An outlet carrier sits in the front of a valve, and air tries to blow it out. Design the part that retains it, fitted without tools and removable with a thin pick.

Datum: the carrier's axis, Z up. The carrier has a groove 1.3 mm wide with a 10.2 mm neck, and behind it a flange 12.3 mm across. The valve body has a slot across this groove, open only at the underside, 8.3 mm below the axis. The slot is at least 16 mm wide and 1.25 mm thick, and ends 4.1 mm above the axis. Its front wall has a 13.3 mm hole for the carrier. Two pockets beside the slot, at X ±4.3, let the pick in from below.

In use the valve stands on a flat bar that covers the slot. The axial load is 160 N at proof pressure with the tube pulled. 20,000 a year.

Since the slot is open only below, the part is a flat fork pushed up over the neck. It is blanked from hard 301 spring strip, 1 mm thick, and needs no bending.

Two jaws follow the neck with a 10.3 mm opening. Their mouth is 9.7 mm, so each jaw gives way by about a quarter of a millimetre and snaps past the widest point. The mouth flares at 25 degrees to start it. The jaws hang on a slender U, 1.5 mm wide, which does the springing. The window in the U lets a pick hook over its foot and draw the clip down.

It is 15.4 mm wide, with room in the slot for the jaws to spread. The foot ends 0.2 mm above the underside, so the bar keeps the clip from dropping.

Each jaw takes 80 N, about 1 mm from the front wall's edge. Over some 6 mm of jaw, 1 mm thick, that bends it at about 80 MPa.

The part in build123d (millimetres):

```python
"""Clip, drawn flat: the carrier's axis is the Z axis here, and the brief's up is Y."""

from math import radians, sqrt, tan
from build123d import *

OUTLET_Z = 8.3
NECK_D = 10.2
CLIP_W = 15.4
CLIP_TOP = 3.8
CLIP_T = 1
CLIP_MOUTH, CLIP_BOW, CLIP_JAW, CLIP_LEAD, PICK_X = 9.7, 1.5, 2.8, 25, 4.3
CLIP_FOOT = 0.2 - OUTLET_Z

with BuildPart() as clip:
    with BuildSketch() as plan:
        with Locations((0, CLIP_FOOT)):
            RectangleRounded(CLIP_W, CLIP_TOP - CLIP_FOOT, 1, align=(Align.CENTER, Align.MIN))
        with Locations((0, -CLIP_JAW)):
            RectangleRounded(CLIP_W - 2 * CLIP_BOW, -CLIP_FOOT - CLIP_BOW - CLIP_JAW, 1, align=(Align.CENTER, Align.MAX), mode=Mode.SUBTRACT)
        Circle(NECK_D / 2 + 0.05, mode=Mode.SUBTRACT)
        catch = sqrt((NECK_D / 2 + 0.05) ** 2 - (CLIP_MOUTH / 2) ** 2)
        with Locations((0, catch)):
            Trapezoid(CLIP_MOUTH + 2 * CLIP_TOP * tan(radians(CLIP_LEAD)), CLIP_TOP, 90 + CLIP_LEAD, align=(Align.CENTER, Align.MIN), mode=Mode.SUBTRACT)
        fillet([plan.vertices().sort_by_distance((side * x, y))[0] for side in (-1, 1)
                for x, y in ((PICK_X, -CLIP_JAW), (CLIP_MOUTH / 2, catch), (NECK_D / 2, CLIP_TOP))], 0.5)
    extrude(amount=CLIP_T)

result = clip.part
```
